- Floor of the detachable port end of a server tray.
- Datum: outer face of the front panel, on the centreline, at the deck's underside; depths run inward.
- Four port boards, 88 x 132 mm, centred ±46.7 and ±140.1 mm, undersides 12 mm up. Each has M3 fixings on its centreline at depth 35.5 mm, and 39.5 mm either side at depth 134.5 mm.
- Front panel: 1.2 mm thick, 2.5 mm holes 6 mm up, 8 mm either side of each board's centre.
- Side cheeks stand on top: 2.5 mm holes at ±196 mm, depths 60, 87 and 112 mm; at ±204.5 mm, depths 151, 174 and 192 mm.
- Eight cable holders, 14 mm deep, bonded on in two rows at depths 172 and 206 mm, within ±180 mm.
- Loads: 40 N per plug, inward; 100 N down on the front edge.
- 3,000 a year.

This is a flat floor with many holes, needed 3,000 times a year, so it is 1.2 mm galvanised steel, punched on the turret and bent once.

The front edge turns up into a 10 mm flange, 372 mm long, that lies against the panel's back. It takes the panel's eight rivets and stiffens the edge that a hand leans on. Countersinks keep the rivets flush under the deck and behind the flange; the panel has its own in front.

The plate is 404 mm wide at the front. Toward the rear it widens to 421 mm, because the cheeks' rear feet sit further out, then narrows again to 392 mm.

Twelve 4.2 mm holes take self-clinching standoffs, so the boards screw down from above with no loose nuts. Behind them one platform, 366 x 52 mm, is embossed 2.4 mm upward. Both rows of cable holders bond to it, and its raised rim stiffens the rear of the sheet, which has no flange.

CAD program (CadQuery, mm):

```python
"""Deck. The origin is the tray's: the brief's datum lies at (0, -934, 84), and depths run toward +y."""

import cadquery as cq

SIDES = (1, -1)
T = 1.2                                     # sheet, and its inside bend radius
STANDOFF_M3 = 4.2
FRONT = -934
DECK_Z = 84
DECK_REAR = -712
PLATFORM = 2.4
DECK_RIVETS = [(196, y) for y in (-874, -847, -822)] + [(204.5, y) for y in (-783, -760, -742)]
CARDS = [93.4 * k for k in (-1.5, -0.5, 0.5, 1.5)]
CARD_SCREWS = [(-39.5, -799.5), (39.5, -799.5), (0, -898.5)]
PANEL_RIVETS, PANEL_RIVET_Z = [x + 8 * s for x in CARDS for s in SIDES], 90
CSK = {"diameter": 2.5, "cskDiameter": 4.1, "cskAngle": 90}


def emboss(length, width, height, radius):
    """The body of an emboss: it stands on z = 0 and its sides slope at 45 degrees."""
    grow = 2 * height
    base = cq.Sketch().rect(length + grow, width + grow).vertices().fillet(radius + height)
    top = cq.Sketch().rect(length, width).vertices().fillet(radius)
    return cq.Workplane("XY").placeSketch(base, top.moved(cq.Location((0, 0, height)))).loft(ruled=True)


CARD_POSTS = [(x + dx, y) for x in CARDS for dx, y in CARD_SCREWS]

half = [(202, FRONT + 5), (202, -808), (210.5, -799.5), (210.5, -734), (196, -734), (196, DECK_REAR)]
deck = (
    cq.Workplane("XY", origin=(0, 0, DECK_Z))
    .polyline(half + [(-x, y) for x, y in reversed(half)])
    .close()
    .pushPoints(CARD_POSTS)
    .circle(STANDOFF_M3 / 2)
    .extrude(T)
)

# front flange, bent up
flange = (
    cq.Workplane("YZ", origin=(-186, 0, 0))
    .moveTo(FRONT + T, DECK_Z + 10)
    .lineTo(FRONT + T, DECK_Z + 2 * T)
    .tangentArcPoint((2 * T, -2 * T))
    .lineTo(FRONT + 1.5 * T + 10, DECK_Z)
    .lineTo(FRONT + 1.5 * T + 10, DECK_Z + T)
    .lineTo(FRONT + 3 * T, DECK_Z + T)
    .tangentArcPoint((-T, T))
    .lineTo(FRONT + 2 * T, DECK_Z + 10)
    .close()
    .extrude(2 * 186)
)
deck = deck.union(flange)

# raised platform
platform = emboss(366, 52, PLATFORM, 4).translate((0, -745, DECK_Z))
deck = deck.union(platform.translate((0, 0, T))).cut(platform)

# rivet holes, countersunk from below in the deck and from behind in the flange
result = (
    deck
    .copyWorkplane(cq.Workplane("YX", origin=(0, 0, DECK_Z)))
    .pushPoints([(y, s * x) for s in SIDES for x, y in DECK_RIVETS])
    .cskHole(**CSK)
    .copyWorkplane(cq.Workplane("ZX", origin=(0, FRONT + 2 * T, PANEL_RIVET_Z)))
    .pushPoints([(0, x) for x in PANEL_RIVETS])
    .cskHole(**CSK)
)
```
